A rover's drive shaft ends in a universal joint, and this is the fork on the driving side. Datum: the joint's centre, distances back along the driving shaft.

- Driving shaft: 6 mm, its end at 8 mm, with a flat 2.4 mm from the axis from 8 to 15 mm.
- A bearing's inner ring, 8.2 mm outside, faces the part at 18 mm. The part sets the gap.
- Around it is a fixed bore of 18 mm, with its floor at 17.5 mm. A 5 mm hole in this bore gives a key access at 12.5 mm.
- Joint's cross block: 9 mm wide, with a 2 mm pin pressed in, 16 mm long, on which this part swings.
- The other fork is 16 mm across, reaches 3.3 mm past the centre, and tilts up to 17°.
- Torque: 3.2 N m peak, in both directions.
- Outdoor use.
- Six a year.

An 18 mm bore leaves room for a 16 mm fork with 1 mm all round. I turn it from 42CrMo4, ream the 6 mm bore in the same chucking, and mill the fork afterwards. Blackening gives some rust protection.

The slot is 9.2 mm wide for the 9 mm block, which leaves ears 3.4 mm thick. The torque acts on the pin about 6.3 mm from the axis: 3200 / 12.6 = 254 N per ear, or 37 MPa in a 2 mm hole. The holes are 2.05 mm, since the pin is tight in the block and turns here.

The slot is 7.5 mm deep. Tilted 17°, the other fork's corner comes in to 3.3 cos 17° + 8 sin 17° = 5.5 mm, so 2 mm stays free. The ears are 6.6 mm wide.

An M4 set screw at 12.5 mm bears on the shaft's flat, under the access hole. At peak torque it has little in reserve, and needs a test. An 8 mm nose ends at 18 mm, and so touches only the bearing's inner ring.

The model, in FreeCAD:

```python
"""Yoke."""

import FreeCAD as App
import Part
from FreeCAD import Vector

FORK_D = 16
FORK_GAP = 9.2
FORK_EAR = 6.6
FORK_DEPTH = 7.5
THIN_PIN = 2
YOKE_BACK, YOKE_SCREW, OUTPUT_BEARING = 17, 12.5, 18
SHAFT_D = 6


def bore(d, start, end, z):
    return Part.makeCylinder(d / 2, end - start, Vector(0, start, z), Vector(0, 1, 0))


def turned(profile):
    """Revolves (radius, height) about the plane's normal."""
    points = [Vector(r, 0, z) for r, z in profile]
    half = Part.Face(Part.makePolygon(points + points[:1]))
    return half.revolve(Vector(0, 0, 0), Vector(0, 0, 1), 360)


def fork(body, at, way, pin):
    """Leaves two ears with a pin hole along y; the fork's back lies toward way * z."""
    start, end = sorted((at - way * FORK_EAR, at + way * FORK_DEPTH))
    height = end - start
    cuts = [Part.makeBox(2 * FORK_D, FORK_GAP, height, Vector(-FORK_D, -FORK_GAP / 2, start))]
    for x in (FORK_EAR / 2, -FORK_D):
        cuts.append(Part.makeBox(FORK_D - FORK_EAR / 2, 2 * FORK_D, height, Vector(x, -FORK_D, start)))
    cuts.append(bore(pin, -FORK_D, FORK_D, at))
    for tool in cuts:
        body = body.cut(tool)
    return body


FORK_R, FORK_TIP = FORK_D / 2, -FORK_EAR / 2
YOKE_OUTLINE = [(FORK_R, FORK_TIP), (FORK_R, YOKE_BACK - 0.5), (FORK_R - 0.5, YOKE_BACK), (4, YOKE_BACK), (4, OUTPUT_BEARING)]

yoke = turned([(SHAFT_D / 2, FORK_TIP), *YOKE_OUTLINE, (SHAFT_D / 2, OUTPUT_BEARING)])
yoke = fork(yoke, 0, 1, THIN_PIN + 0.05)
yoke = yoke.cut(bore(4, -FORK_D, 0, YOKE_SCREW))

result = yoke.removeSplitter()
Part.show(result)
```
